This part carries five swinging blades under each of a mower's two cutter motors, so 8,000 a year. It turns at 3,000 rpm.

Datum is the hub's lower face, 50 mm across, with a 21.9 mm spigot and four M5 threads on a 36 mm circle. A round cap, 52 mm in diameter, is screwed on from below and reaches 15 mm under that face. The blades pivot on M4 shoulder screws, evenly spaced on a 185 mm circle, and must swing just below a level 20 mm under the hub's face.

Each blade pulls outward with 43 N. Motor torque peaks at 1.9 N m. The other cutter's blades sweep to within 116 mm of this axis, partly at the same height. Stones, wet grass and sand hit it all day, and the cap must not drag on the stubble.

A dished sheet puts the hub high and the blades low. It is blanked and drawn from 2 mm DC01, a soft steel that draws well, and the volume repays the tools. Powder coating follows, with the bore and the nuts' seats masked: a coat of 0.06 mm would close the bore to 21.88 mm, too tight for the 21.9 mm spigot.

The centre sits 18 mm above the rim, so the cap ends 5 mm above the rim's underside and stays out of the grass. At 206 mm in diameter the disc keeps 13 mm from the other cutter's blades.

Strength is no concern: at the rim's 32 m/s the spin stress is 7,850 x 32² = 8 MPa, and 43 N on a pivot is little. Stiffness matters more, so a raised ring, 2.5 mm high, runs round between the dish and the blades.

The centre has a 22 mm bore and four 5.5 mm holes. Five 5.4 mm holes take clinched M4 nuts, so a blade changes with one screw from below.

CAD program (CadQuery, mm):

```python
"""Disc. Z points up from the rim's underside; the hub's lower face, the brief's datum, lies at z = 20."""

import math
import cadquery as cq

CLEAR = {3: 3.4, 4: 4.5, 5: 5.5, 6: 6.6, 8: 9, 10: 11}  # clearance holes to ISO 273
CLINCH = {4: 5.4, 5: 6.4, 6: 8.7}  # holes for self-clinching nuts and standoffs
DISC_D, DISC_BORE, DISC_T, DISC_DISH, BLADE_PCD, CAP_PCD, BLADES = 206, 22, 2, 18, 185, 36, 5
Z = cq.Vector(0, 0, 1)


def folded(path, t, r):
    """The two sides of a sheet of thickness t whose middle follows the path, with bends of inner radius r.

    Each side lists its first point, the start and end of every bend, and its last point."""
    line = [cq.Vector(*p) for p in path]
    ways = [(b - a).normalized() for a, b in zip(line, line[1:])]
    faces = []
    for side in (1, -1):
        spots = [(line[0], ways[0])]
        for p, come, go in zip(line[1:], ways, ways[1:]):
            run = (r + t / 2) * math.tan(come.getAngle(go) / 2)
            spots += [(p - come * run, come), (p + go * run, go)]
        spots.append((line[-1], ways[-1]))
        points = [p + Z.cross(way) * (side * t / 2) for p, way in spots]
        faces.append([(q.x, q.y) for q in points])
    return faces


def trace(sketch, points):
    """Draws the bends and the last straight of one side of the sheet."""
    for start, end in zip(points[1:-1:2], points[2:-1:2]):
        sketch = sketch.lineTo(*start).tangentArcPoint(end, relative=False)
    return sketch.lineTo(*points[-1])


DISC_LINE = [(29, DISC_DISH + 1), (54, 1), (62, 1), (67, 3.5), (73, 3.5), (78, 1)]  # radius and height of the sheet's middle

upper, lower = folded([(DISC_BORE / 2, DISC_DISH + 1), *DISC_LINE, (DISC_D / 2, 1)], DISC_T, 8)
lower = lower[::-1]

section = trace(cq.Workplane("XZ").moveTo(*upper[0]), upper)
section = trace(section.lineTo(*lower[0]), lower).close()
disc = section.revolve(360, (0, 0, 0), (0, 1, 0))

cap_holes = (
    cq.Workplane("XY")
    .polarArray(CAP_PCD / 2, 45, 360, 4)
    .circle(CLEAR[5] / 2)
    .extrude(25)
)
blade_holes = (
    cq.Workplane("XY", origin=(0, 0, -1))
    .polarArray(BLADE_PCD / 2, 0, 360, BLADES)
    .circle(CLINCH[4] / 2)
    .extrude(4)
)

result = disc.cut(cap_holes).cut(blade_holes)
```
